An electrical box has a friction stay at the top of its door and another at the bottom. Each stay's arm ends in a pin that this part guides, brakes and finally stops. Sizes run from the pin's centre with the door shut.
- The 5 mm pin travels 196.3 mm to the right in a straight line. There it must stop, with the door at 95°.
- When the door is shut, the pin must still be free to move on. The door's seal sets that position.
- The part is fixed to a steel gutter floor 7.5 mm behind the pin's path. The gutter is painted afterwards.
- The pin's 8 mm collar slides on one face. A 10 mm shim slides on the other, pressed by a wave washer. Collar and circlip stand 3.48 mm apart, of which shim and washer take 1.2.
- The door's gasket lies 3.1 mm from the collar's seat, on the shim's side.
- At the stop the arm pulls with 440 N, at 37° forward of the path.
- Water jets reach it. 4,000 a year.

The rail has to be a smooth track that stays smooth in the wet, since the door is held by friction on its two faces. Paint would wear off under the shim, so I use bare 304 stainless. It is laser-cut flat and welded into the gutter along its back edge. Before the gutter is painted, the slot and the track round it must be masked on both faces; the weld is left open to take the paint.

A thickness of 2.28 mm fills the space left between collar and shim, and stays 0.8 mm clear of the gasket. The slot is 5.4 mm wide for the 5 mm pin. Its right end meets the pin at 95°, with 17.5 mm of solid metal beyond. At the other end the pin has 2 mm to spare, so the rail never holds the door off its seal.

The rail is 17 mm wide, but the slot isn't in the middle. The strip in front of it is 6.8 mm wide and the one behind 4.8. The arm pulls forward at the stop with 440 x sin 37° = 265 N, and only the back strip has the weld behind it.

The part in build123d (millimetres):

```python
"""Stay rail. Welded into the gutter. The arm's pin grips it under a wave washer, and meets the end of its slot when the door is fully open."""

from math import hypot, sqrt
from build123d import *

RIM_Y = 22
HINGE_X = 291.5
HINGE_Y = 13
DOOR_OPEN = 95
PIN_D = 5
BRACKET_Y = 10.5
STAY_T = 2.28
STAY_X = 155
STAY_L = 230
SLOT_Y = 14.5
RAIL_W = 17
SLOT_X, STAY_TIP = STAY_X - STAY_L, (-STAY_L, SLOT_Y - BRACKET_Y)

pivot = Vector(STAY_X - HINGE_X, BRACKET_Y - HINGE_Y).rotate(Axis.Z, DOOR_OPEN) + Vector(HINGE_X - SLOT_X, HINGE_Y - SLOT_Y)
end = pivot.X - sqrt(hypot(*STAY_TIP) ** 2 - pivot.Y ** 2)
with BuildPart() as p:
    with BuildSketch():
        with Locations((end / 2, RIM_Y - SLOT_Y - RAIL_W / 2)):
            RectangleRounded(end + 40, RAIL_W, 2)
        SlotCenterPoint((end / 2 - 1, 0), (end - 0.2, 0), PIN_D + 0.4, mode=Mode.SUBTRACT)
    extrude(amount=STAY_T)

result = p.part
```
